Some of a spotlight's beam passes the moving mirror in front of it, and this shield must keep that light off the audience. Measured from the mirror's pan axis, the 127 mm beam is centred 30.6 mm to the front, and the shield rests on a flat seat 51 mm wide, 70 mm to the rear, under two M4 wing screws 25.4 mm apart across the unit. Users slide it forward by hand by at least 40 mm to suit the aim. In any position it must stay within 260 mm in width and reach no more than 190 mm forward of the axis. Lamp heat and 40 °C air surround it, and 1,500 are made yearly.

A flat sheet this large would flap and would let light out at the sides. I fold both sides down by 30° from a spine 53 wide, which stiffens the overhang and closes the view from the side.

It is 228.6 wide, 50 mm more than the beam on each side, and 247.7 long. Pushed right in, it reaches 110 mm forward of the axis, 16 beyond the beam's edge; drawn out, 156.

Two slots, 4.5 wide and 50 long, give an M4 screw 46 mm of travel. Their ends are the stops, so the shield can't slide off while the screws are merely loose.

The only load is its own weight, so 1.2 mm aluminium 5052 is enough. It is laser-cut, its edges are brushed because hands hold them, and it has two bends and a powder coat. Each wing corner is cut back in three facets, which leaves no sharp tip.

The model, in CadQuery:

```python
"""Light shield.

The origin is under the middle of the spine, on the face that rests on the seat; x runs to the rear, z away from the seat.
With the shield pushed right in, the pan axis is at x = -13.65.
"""

from math import cos, radians, sin, tan
import cadquery as cq

thin = 1.2
m4_clear = 4.5
shield_l, shield_w, spine_w, wing_angle = 247.7, 228.6, 53, 30
wing_facets = [(0, 18), (7, 33), (70, 95)]      # in from the end, down from the fold
wing_edge_l = 77
slot_pitch = 25.4
slot_travel = 46
slot_from_back = 21.5
wing_l = (shield_w - spine_w) / 2 / cos(radians(wing_angle))

a = radians(wing_angle)
fold = spine_w / 2
y, z = fold + wing_l * cos(a), thin - wing_l * sin(a)
half = [
    (fold, thin),
    (y, z),
    (y - thin * sin(a), z - thin * cos(a)),
    (fold - thin * tan(a / 2), 0),
]
section = half + [(-py, pz) for py, pz in reversed(half)]

shield = (
    cq.Workplane("YZ")
    .polyline(section).close()
    .extrude(shield_l / 2, both=True)
    .faces(">Z").edges("|X").fillet(2 * thin)
    .faces("-Z").edges("|X").fillet(thin)
)

facets = [(shield_l / 2 - back, down) for back, down in wing_facets]
wing_plane = cq.Plane(origin=(0, fold, thin), xDir=(1, 0, 0), normal=(0, sin(a), cos(a)))
corners = (
    cq.Workplane(wing_plane)
    .polyline(facets + [(wing_edge_l / 2, wing_l), (shield_l / 2, wing_l)]).close()
    .extrude(2 * thin, both=True)
    .mirror("YZ", union=True)
    .mirror("XZ", union=True)
)

slots = (
    cq.Workplane("XY", origin=(shield_l / 2 - slot_from_back - slot_travel / 2, 0, 0))
    .rarray(1, slot_pitch, 1, 2)
    .slot2D(slot_travel + 4, m4_clear)
    .extrude(thin)
)

result = shield.cut(corners).cut(slots)
```
